This compound gear sits in the middle of a servo's train, free on a fixed, ground 1 mm pin, and passes on 0.107 N m at stall and turns at about 1,000 rpm at full speed. From its lower end face upward, it drives a 30-tooth wheel of module 0.25 that lies from 0.05 to 2 mm on an axis 5 mm away, and is driven by a ten-tooth pinion of module 0.15 that is free from 1.85 to 3.8 mm on an axis 4.125 mm away; pressure angles are 20 degrees, pinions are shifted out and wheels in by 0.35 module. It has room from -0.05 to 3.85 mm, under a boss 2.6 mm across, and 3.6 mm from its axis to the side wall. Our hobs start at module 0.3, and 30,000 are needed a year.

Two modules meet in this gear: 45 fine teeth take the motion in, and ten coarser ones pass it on. Both are below our hobs' range, so the piece is moulded from steel powder, sized in the bore and case-hardened.

The wheel sits on top, above the neighbour's 30-tooth wheel. It is 6.9 mm across and clears the side wall by about 0.13 mm. Its 1.4 mm face carries 0.107 N m / 3.375 mm = 32 N.

The pinion carries 0.107 / 1.25 mm = 86 N, before friction, on a 1.95 mm contact, or 176 MPa over width and module. With a form factor near 3, its root sees about 530 MPa, well within the hardened steel. There is 0.52 mm between its root and the bore.

The whole gear is 3.7 mm long and so floats by 0.2 mm. Its gate is sunk in a pocket in the wheel's upper face, outside the boss.

The model, in FreeCAD:

```python
"""Third gear, modelled upside down: the wheel's upper face lies on z = 0, and the lower end face, from which the brief measures, at z = 3.7."""

import math
import FreeCAD as App
import Part
from FreeCAD import Vector

LEAD_IN = 0.3
MOTOR_FACE_Z = 13.4
# module, pinion, wheel, z, face, backlash
MESHES = (
    (0.15, 10, 26, 14.35, 0.55, 0.025),
    (0.15, 9, 31, 16.1, 0.8, 0.025),
    (0.15, 10, 45, 17.35, 1.4, 0.025),
    (0.25, 10, 30, 15.1, 1.95, 0.025),
    (0.3, 11, 26, 11, 3.9, 0.015),
)
PRESSURE_ANGLE, SHIFT = 20, 0.35  # pinions are shifted out and wheels in, and the backlash comes off the wheels
RUNNING_PLAY = 0.01  # of each gear's sized bore on its ground pin; with the backlash, 0.8 degrees at the output
GATE_POCKETS, GATE_POCKET_DEEP = ((1.2, 0.7), (1.4, 0.7), (2.2, 1.1), (2.5, 1.1)), 0.1  # radius and size; they sink each wheel's gate, clear of the pad or boss that the wheel's face runs against
# d, length, foot_z, pinion_end_z
SPINDLES = (
    (0.6, 6, MOTOR_FACE_Z, 17),
    (0.6, 6, 14.6, 18.85),
    (1, 7.8, MOTOR_FACE_Z, 15.05),
    (1.5, 10.5, 8.5, 10.95),
)
PIN_PRESS = 0.005


def polar(radius, degrees):
    return Vector(radius * math.cos(math.radians(degrees)), radius * math.sin(math.radians(degrees)), 0)


def gear_ends(k):
    """Lower and upper end face of compound gear k."""
    z, face = MESHES[k][3:5]
    end = SPINDLES[k][3]
    return (z, end) if end > z else (end, z + face)


def tip_radius(module, teeth, shift):
    return module * (teeth / 2 + 1 + shift)


def gear_bore(k):
    return SPINDLES[k][0] + PIN_PRESS + RUNNING_PLAY


def toothed(module, teeth, shift, backlash=0):
    """A spur gear, one tooth on +x. Each root is one arc that is tangent to both involute flanks."""
    angle, pitch = math.radians(PRESSURE_ANGLE), 360 / teeth
    base = module * teeth / 2 * math.cos(angle)
    tip = tip_radius(module, teeth, shift)
    root = tip - 2.25 * module
    at_base = (math.pi / 2 + 2 * shift * math.tan(angle) - backlash / module) / teeth + math.tan(angle) - angle

    def flank(radius):
        """Half the tooth's angle and the flank's lean at that radius; inside the base circle the flank is radial."""
        lean = math.acos(min(base / radius, 1))
        return at_base - math.tan(lean) + lean, lean

    def spline(points):
        curve = Part.BSplineCurve()
        curve.interpolate(points)
        return curve.toShape()

    # The flank's foot lies where the root arc just reaches the root circle
    foot = root + module / 2
    for _ in range(12):
        half, lean = flank(foot)
        gap = math.pi / teeth - half
        foot += root - foot * (math.cos(gap) - math.sin(gap) * math.tan((math.pi / 2 - gap - lean) / 2))
    radii = [foot + (tip - foot) * share for share in (0, 0.1, 0.2, 0.35, 0.5, 0.75, 1)]
    points = [(r, math.degrees(flank(r)[0])) for r in radii]
    edges = []
    for middle in (tooth * pitch for tooth in range(teeth)):
        rising, falling = ([polar(r, middle + side * half) for r, half in points] for side in (-1, 1))
        edges += [
            spline(rising),
            Part.Arc(rising[-1], polar(tip, middle), falling[-1]).toShape(),
            spline(falling[::-1]),
            Part.Arc(falling[0], polar(root, middle + pitch / 2), polar(foot, middle + pitch - points[0][1])).toShape(),
        ]
    return Part.Face(Part.Wire(edges))


def wheel_sketch(mesh):
    module, _, wheel, _, _, backlash = mesh
    return toothed(module, wheel, -SHIFT, backlash)


def pinion_sketch(mesh):
    module, pinion = mesh[:2]
    return toothed(module, pinion, SHIFT)


k = 2

mesh, bore = MESHES[k], gear_bore(k) / 2
face = mesh[4]
(bottom, top), (gate_x, pocket_d) = gear_ends(k), GATE_POCKETS[k]

wheel = wheel_sketch(mesh).extrude(Vector(0, 0, face))
pinion = pinion_sketch(MESHES[k + 1]).extrude(Vector(0, 0, top - bottom - face))
gear = wheel.fuse(pinion.translated(Vector(0, 0, face)))
gear = gear.cut(Part.makeCylinder(bore, top - bottom))
gear = gear.cut(Part.makeCone(bore + LEAD_IN, bore, LEAD_IN))
gear = gear.cut(Part.makeCylinder(pocket_d / 2, GATE_POCKET_DEEP, Vector(gate_x, 0, 0)))

result = gear
Part.show(result)
```
